This part carries one audio channel from the tip of a 3.5 mm headset plug to a phone's board. It must also catch the plug, so that the user feels it click home.

- Datum: x from the socket's mouth, y from the plug axis toward the slot, z from the housing's underside. Axis at z 2.6. Seen from the mouth with the board on top, the slot is on the right.
- Plug tip when home: a 2.5 mm neck, then a 3.0 mm crown at x 12.4. The neighbouring band ends at x 8.5 and must not be touched by a plug leaning on the bore wall, 1.8 mm from the axis.
- Slot: x 9.67 to 12.13, y 2.49 to 2.65, floor z 1.1. At its rear end, above z 3.9, it runs on to x 12.54 and turns inward to y 1.9. From z 4.9 up, its outer wall leans out by 35° as a lead-in, to y 2.86 at z 5.2, from x 8.67 to 12.21.
- Spring room: x 8.25 to 12.5; y above 1.5 as far as x 10.6, and above 0.9 from there on; z 1.3 to 5.2 as far as x 9.2, and 1.9 to 5.2 from there on.
- Pad: x 9.8, y -1.6, z 5.8 to 6.0 when closed.
- Straight entry from above; 1 A; 5,000 insertions; -35 to 85 °C.
- 2,000,000 a year.

To click, the contact must drop in behind the crown, so it is a bowed strip standing on edge. The bow's peak is at x 11.5, 1.0 mm from the axis. The crown pushes it back 0.5 mm. Behind the crown it still has about 0.35 mm of bend left to hold its pressure, or a little less if the plug leans away.

The spring needs length, but the plate is only 2.4 mm wide. The strip therefore starts ahead of the plate, at x 8.75, and folds back on itself. The fold is round, with a 0.28 mm inside radius, and is 0.84 mm across. At x 8.5 it lies 0.09 mm behind the bore wall, clear of the neighbouring band.

A short flange bent from the plate's rear edge sits in the turned end of the slot and steadies the plate against the spring's push. Barbs hold the plate, and a sprung leaf on top meets the pad. The part is stamped from 0.14 mm phosphor bronze, then plated with nickel and gold.

CAD program (CadQuery, mm):

```python
"""Tip terminal.

The finished part has x from the leaf's middle toward the socket's mouth, y up from the housing's underside
and z inward from the plate's back. Its origin is at x 9.8, y 2.65, z 0 of the brief's datum.
Until the last line mirrors the part, x runs toward the rear.
"""

import cadquery as cq

HEIGHT = 5.2  # leaves a wall of 0.8 over and under the bore
T, END_R, ROOT_R = 0.14, 0.2, 0.15
BEND_R, TURN = 2 * T, 3 * T  # the least inner radius, and the room that a square bend takes
PLATE_TOP, SHOULDER_L = HEIGHT - 0.3, 0.3
FLARE = 35  # the shoulders lean out to the rim, and leave a wall of 0.7 behind the plates
TIP_FOOT = 1.1
LEAD = 0.15
BARB = 0.11
BARB_L = 0.3
STAGGER = 0.35
LEAF_W, LEAF_END_W, LEAF_BEND = 1.05, 0.95, HEIGHT  # a leaf's kink and tail stay off the board face over its whole travel
NEAR_FLAT, LEAF_RAMP, LEAF_SLOPE, KINK = 0.55, 2.2, 8, 13
SPOON_W, SPOON_L, RIDGE_H, CURL, TAIL, TAIL_R = 0.85, 1.1, 0.18, 42, 0.15, 0.25  # the crowned end of a leaf
RIDGE = 0, 0.85, 1, 0.95, 0.5, 0.2, 0.15  # its crown, in parts of RIDGE_H, from the step to the tip
BOW_X, BOW_RUN, BOW_RAMP, BOW_END = -1.05, 1.45, 0.6, 0.45  # the tip spring; its wide fold lies back from the plug's first ring
EASE, EASE_L, BOW_IN, BOW_OUT = 10, 0.4, 52, 87  # it curves in by two bends, and out again
FOLD_TOP, BOW_TOP = HEIGHT - 0.65, HEIGHT - 0.2  # its upper edge
BOW_LOW, BOW_DEEP, BOW_TAPER = 2.0, 1.4, 0.45  # its lower edge, which drops where the fold bears most
STOP_LOW, STOP_L = HEIGHT - 1.3, 0.3  # flange that steadies the tip terminal

# An arm is (root, heading, edges, legs, end radius), and each of its legs is (bend, length, left, right).


def leaf():
    """The board leaf: over the board face, up a tapered ramp, and past a kink to its spoon."""
    root, end, step = [(-w / 2, w / 2) for w in (LEAF_W, LEAF_END_W, SPOON_W)]
    legs = [(90, NEAR_FLAT, *root), (-LEAF_SLOPE, LEAF_RAMP, *end), (-KINK, 0, *step)]
    return (0, LEAF_BEND), 0, root, legs, 0


def shoulder(span):
    """A tab on the plate's top edge, which leans out along the slot's lead-in."""
    return (0, PLATE_TOP), 0, span, [(-FLARE, SHOULDER_L, *span)], 0


def tip_arms(ends, front, rear):
    """A spring on edge that folds tightly back just ahead of its front shoulder, and bows in behind the plug's crown."""
    bow, stop = (BOW_LOW, BOW_TOP), (-BOW_TOP, -STOP_LOW)
    spring = [(180, BOW_TAPER, BOW_LOW, FOLD_TOP),  # the fold is round, with a radius of two thicknesses
              (0, BOW_RUN - BOW_TAPER, *bow), (-EASE, EASE_L, *bow), (EASE - BOW_IN, BOW_RAMP, *bow), (BOW_OUT, BOW_END, *bow)]
    flange = [((0, PLATE_TOP), 0, rear, [(0, BOW_TOP - PLATE_TOP, *rear)], 0),
              ((ends[1], 0), -90, stop, [(90, STOP_L, *stop)], 0)]
    return [((BOW_X, 0), 90, (BOW_DEEP, FOLD_TOP), spring, END_R), *flange, shoulder(front)]


def plate(ends):
    """The base plate, with a chamfered foot, a barb on each edge, a neck for the leaf and a tongue."""
    (front, rear), left, right = ends, -LEAF_W / 2, LEAF_W / 2
    low, high = TIP_FOOT + LEAD, TIP_FOOT + LEAD + BARB_L
    outline = [
        (front + LEAD, TIP_FOOT), (rear - LEAD, TIP_FOOT), (rear, low), (rear, low + STAGGER),
        (rear + BARB, high + STAGGER), (rear, high + STAGGER), (rear, PLATE_TOP),
        (right, PLATE_TOP), (right, LEAF_BEND), (left, LEAF_BEND), (left, PLATE_TOP),  # neck
        (BOW_X, PLATE_TOP), (BOW_X, BOW_DEEP), (BOW_X + BOW_TAPER, BOW_LOW), (front, BOW_LOW),  # tongue
        (front, high), (front - BARB, high), (front, low),
    ]
    body = cq.Workplane("XY").polyline(outline).close().extrude(T)
    roots = [(left, PLATE_TOP), (right, PLATE_TOP), (front, BOW_LOW)]
    corners = [body.edges(cq.selectors.NearestToPointSelector((x, y, T / 2))).val() for x, y in roots]
    return body.newObject(corners).fillet(ROOT_R)


def bent(angle):
    """From the start of a bend to its end."""
    centre = cq.Location((0, 0, TURN if angle > 0 else -BEND_R))
    return centre * cq.Location((0, 0, 0), (1, 0, 0), angle) * centre.inverse


def spoon():
    """A leaf's end, crowned across its whole width. Its ridge runs out over a curl into the rounded tip."""
    curled = cq.Location((0, SPOON_L, 0)) * bent(CURL)
    places = [cq.Location((0, SPOON_L * n / 4, 0)) for n in range(5)] + [curled, curled * cq.Location((0, TAIL, 0))]
    widths = [SPOON_W] * 5 + [SPOON_W - TAIL_R / 3, SPOON_W - 1.4 * TAIL_R]
    sections = []
    for at, width, rise in zip(places, widths, RIDGE):
        section = (
            cq.Workplane("XZ")
            .moveTo(-width / 2, 0)
            .bezier([(0, -2 * rise * RIDGE_H), (width / 2, 0)], includeCurrent=True)
            .lineTo(width / 2, T)
            .bezier([(0, T - 2 * rise * RIDGE_H), (-width / 2, T)], includeCurrent=True)
            .close()
        )
        sections.append(section.val().moved(at))
    return cq.Solid.makeLoft(sections)


def add_arm(body, arm, end=None):
    """Bend by bend and leg by leg, from the plate's edge outward."""
    root, heading, (left, right), legs, end_r = arm
    at = cq.Location((*root, 0)) * cq.Location((0, 0, 0), (0, 0, 1), heading)
    for n, (bend, length, next_left, next_right) in enumerate(legs):
        if bend:
            centre = TURN if bend > 0 else -BEND_R
            curve = (
                cq.Workplane("XZ")
                .polyline([(left, 0), (right, 0), (right, T), (left, T)])
                .close()
                .revolve(abs(bend), (0, centre), (1 if bend > 0 else -1, centre))
            )
            body = body.union(curve.val().moved(at))
            at = at * bent(bend)
        if length:
            flat = (
                cq.Workplane("XY")
                .polyline([(left, 0), (right, 0), (next_right, length), (next_left, length)])
                .close()
                .extrude(T)
            )
            if end_r and n == len(legs) - 1:
                flat = flat.edges("|Z and >Y").fillet(end_r)
            body = body.union(flat.val().moved(at))
        at, left, right = at * cq.Location((0, length, 0)), next_left, next_right
    if end:
        body = body.union(end.moved(at))
    return body


ENDS = -0.1, 2.3

part = add_arm(plate(ENDS), leaf(), spoon())
for arm in tip_arms(ENDS, (BOW_X, -0.7), (1.6, 2.3)):
    part = add_arm(part, arm)

result = part.mirror("YZ")
```
